A bead mill's shaft has two eccentrics, each 5 mm off its axis and half a turn apart. This link joins one eccentric to one swinging arm.

Heights count from the plane midway between the eccentrics. The eccentric's ball bearing is 37 mm outside and 7 mm wide and lies from 1 to 8 mm. Its outer ring's face runs from 33.2 to 37 mm in diameter. The second link lies on the other side of the plane, the same way round from its own eccentric. At the arm, a needle bearing, 12 mm outside and 12 mm long, is centred at 5 mm in a slot 13 mm high and 34 mm long. The arm's pin is 57 mm from the shaft's axis, and the arm must stand straight when the eccentric points square to the line from shaft to pin.

The force is 390 N × 2.05 = 800 N, push and pull, up to 30 times a second, before the arm's own mass. It works inside a closed housing. Plan for 800 a year.

Push and pull in one plane suit a flat link. It is laser cut from 8 mm S355 plate, then its two seats are bored. The eyes are √(57² + 5²) = 57.2 mm apart, which puts the arm straight at mid-swing.

The large eye is 47 mm across, with 5 mm of wall round the bearing. Its seat is 36.980 to 36.996 mm, a transition fit, and 7 mm deep. The last millimetre of plate forms a lip with a 33.5 mm hole, which stops the outer ring and can't touch the rest of the bearing. The plate then lies from 1 to 9 mm, so the needle bearing at 5 mm sits in its middle and stands out 2 mm at each face. Turned over, the same link fits the second eccentric.

The small eye is 20 mm across and is the weakest section: 800 / (2 × 4 × 8) = 12.5 MPa. The shank keeps that 20 mm width and meets the large eye in 10 mm radii. Both seats have a lead-in for pressing.

CAD program (OpenSCAD, mm):

```openscad
// Coupler, drawn upside down: z = 0 is the face at the brief's height of 1 mm, z = -8 the face at 9 mm.

$fn = 96;

ARM_X = 57;
THROW = 5;
ARM_BLEND = 10;
BIG_BEARING = [25, 37, 7];
NEEDLE = [8, 12, 12];
BIG_SEAT = BIG_BEARING[1] - 0.01;
NEEDLE_SEAT = NEEDLE[1] - 0.02;
LEAD_IN = 0.4;
COUPLER_L = norm([ARM_X, THROW]);
COUPLER_T = 8;
BIG_END = 47;
SMALL_END = 20;
COUPLER_LIP = 33.5;
eps = 0.01;

module coupler_outline() {
    offset(r = -ARM_BLEND) offset(delta = ARM_BLEND) {
        circle(d = BIG_END);
        hull() {
            circle(d = SMALL_END);
            translate([COUPLER_L, 0]) circle(d = SMALL_END);
        }
    }
}

// Bore down from z = 0, with a 45 degree lead-in at its mouth
module seat(d, depth) {
    translate([0, 0, -depth]) cylinder(d = d, h = depth + eps);
    translate([0, 0, -LEAD_IN])
        cylinder(r1 = d / 2, r2 = d / 2 + LEAD_IN + eps, h = LEAD_IN + eps);
}

difference() {
    translate([0, 0, -COUPLER_T]) linear_extrude(COUPLER_T) coupler_outline();
    translate([0, 0, -COUPLER_T - eps]) cylinder(d = COUPLER_LIP, h = COUPLER_T + 2 * eps);
    seat(BIG_SEAT, BIG_BEARING[2]);
    translate([COUPLER_L, 0, 0]) seat(NEEDLE_SEAT, COUPLER_T + eps);
}
```
